Design the earthed lower end of a rubber cable plug for 16.2 kV to earth, where the cable goes in. It fits over the plug's earthed leg, 48.8 mm outside and 44.2 mm inside at its end face, and must conduct to it. Insulating rubber is injected inside afterwards; it fills the leg and continues into this part, round a cable bore of 19 mm. The cable's insulation is 20.45 to 26.92 mm across, and its screen is cut back inside this part. The earthed wall must end on the cable without a jump in the field. A 14 AWG drain wire, 1.6 mm thick, has to be tied on from either side, and two marking bands, 3.5 mm wide, go round the upper end. It works under water and from −40 to 65 °C; 100,000 are needed a year.

An earthed wall that ended square on the cable would crowd the field at its edge. Here it leaves the 19 mm bore at 10 degrees and widens to 36 mm over a length of 48 mm, before it opens to the leg's 44.2 mm. The injected rubber fills this cone.

Conductive EPDM does the earthing and the sealing in one piece. The bore is stretched 8% by the smallest cable and 42% by the largest. Lower down it steps out to 20.5 mm, and that step grips the cable's screen. The mouth flares to 28 mm to let the cable in.

The collar laps 10.5 mm over the leg and is 0.6 mm smaller in diameter, so it is stretched on. Two grooves, 1.5 mm deep, seat the bands. The two tabs have 4.8 mm holes for the drain wire and lie in the mould's parting plane. Two cores draw out of the ends and meet below the cone, which so has no flash line.

The model, in CadQuery:

```python
"""Cable entrance, mouth down. The origin is on the cable's axis, inside the plug: 94 mm above the leg's end face and AXIS_HEIGHT above the mouth."""

import math
import cadquery as cq

AXIS_HEIGHT = 191
WALL = 2
LEG_R = 24.4
LAP_Z = -94  # the leg ends inside the cable entrance's collar
COLLAR_R, COLLAR_Z0, COLLAR_Z1 = 27.8, -100.5, -83.5
BAND_W, BAND_T, BAND_PITCH = 3.5, 1.5, 7.4  # depth of the seats
BAND_ZS = [(COLLAR_Z0 + COLLAR_Z1 + side * BAND_PITCH) / 2 for side in (1, -1)]
CONE_R, CONE_Z = 20, -105
NECK_R, NECK_Z = 13, -153
FLARE_R, FLARE_Z, BEAD_R, BEAD_T = 14.2, -177, 15.8, 3.2
TAB_X, TAB_Z, TAB_R, TAB_T, TAB_HOLE = 23.3, -118, 6.3, 8, 4.8
TAB_FLANK, TAB_OVER, TAB_UNDER = 12, 25, 4  # the flanks' length and slopes
BORE_R, ENTRY_R = 9.5, 14
SCREEN_R, SCREEN_Z, SCREEN_RAMP = 10.25, -164, 4  # the step that grips the cable's screen
STRESS_CONE_Z0, STRESS_CONE_Z1, STRESS_CONE_R = -153, -97, 22.1
GRIP = 0.3  # the collar's stretch on the leg, a side


def turned(*corners):
    """A round solid whose profile runs through the corners (r, z), or (r, z, radius) where they are rounded."""
    points = [c[:2] for c in corners]
    profile = cq.Sketch().polygon(points + points[:1])
    for r, z, *radius in corners:
        if radius:
            profile = profile.reset().vertices(cq.selectors.NearestToPointSelector((r, z, 0))).fillet(*radius)
    return cq.Workplane("XZ").placeSketch(profile.reset()).revolve()


def earth_tabs():
    under, over = math.radians(TAB_UNDER), math.radians(TAB_OVER)
    lower = (TAB_X + TAB_R * math.sin(under), TAB_Z - TAB_R * math.cos(under))
    upper = (TAB_X + TAB_R * math.sin(over), TAB_Z + TAB_R * math.cos(over))
    return (
        cq.Workplane("XZ")
        .moveTo(*upper)
        .threePointArc((TAB_X + TAB_R, TAB_Z), lower)
        .lineTo(lower[0] - TAB_FLANK * math.cos(under), lower[1] - TAB_FLANK * math.sin(under))
        .lineTo(upper[0] - TAB_FLANK * math.cos(over), upper[1] + TAB_FLANK * math.sin(over))
        .close()
        .moveTo(TAB_X, TAB_Z)
        .circle(TAB_HOLE / 2)
        .extrude(TAB_T / 2, both=True)
        .faces("|Y")
        .edges()
        .fillet(1)
        .mirror("YZ", union=True)
    )


def entrance_outside():
    foot = -AXIS_HEIGHT
    body = turned((0, COLLAR_Z1), (COLLAR_R, COLLAR_Z1, 1.8), (COLLAR_R, COLLAR_Z0, 1.8), (LEG_R, COLLAR_Z0),
                  (CONE_R, CONE_Z, 4), (NECK_R, NECK_Z, 20), (NECK_R, FLARE_Z), (FLARE_R, foot + BEAD_T),
                  (BEAD_R, foot + BEAD_T, 1.5), (BEAD_R, foot, 1.5), (0, foot))
    # the seams where the tabs meet the cone
    seams = cq.selectors.BoxSelector(
        (-CONE_R, -TAB_T, TAB_Z - 10), (CONE_R, TAB_T, TAB_Z + 10), boundingbox=True
    )
    body = body.union(earth_tabs()).edges(seams).fillet(0.8)
    # the bands' seats
    seats = (
        cq.Workplane("XZ")
        .pushPoints([(COLLAR_R, z) for z in BAND_ZS])
        .rect(2 * BAND_T, BAND_W)
        .revolve()
    )
    return body.cut(seats)


def stress_cone():
    """The room in the cable entrance: the earthed wall leaves the cable at ten degrees, without a step."""
    return turned((0, LAP_Z), (STRESS_CONE_R, LAP_Z), (STRESS_CONE_R, STRESS_CONE_Z1, 8), (CONE_R - WALL, CONE_Z, 8),
                  (BORE_R, STRESS_CONE_Z0), (0, STRESS_CONE_Z0))


def collar_bore():
    r = LEG_R - GRIP
    return turned((0, LAP_Z), (r, LAP_Z), (r, COLLAR_Z1 - 1), (LEG_R + GRIP, COLLAR_Z1), (0, COLLAR_Z1))


def cable_bore():
    return turned((0, LAP_Z), (BORE_R, LAP_Z),
                  (BORE_R, SCREEN_Z + SCREEN_RAMP), (SCREEN_R, SCREEN_Z), (SCREEN_R, FLARE_Z, 10),
                  (FLARE_R - WALL, BEAD_T - AXIS_HEIGHT, 6), (ENTRY_R, -AXIS_HEIGHT), (0, -AXIS_HEIGHT))


result = entrance_outside().cut(collar_bore()).cut(stress_cone()).cut(cable_bore())
```
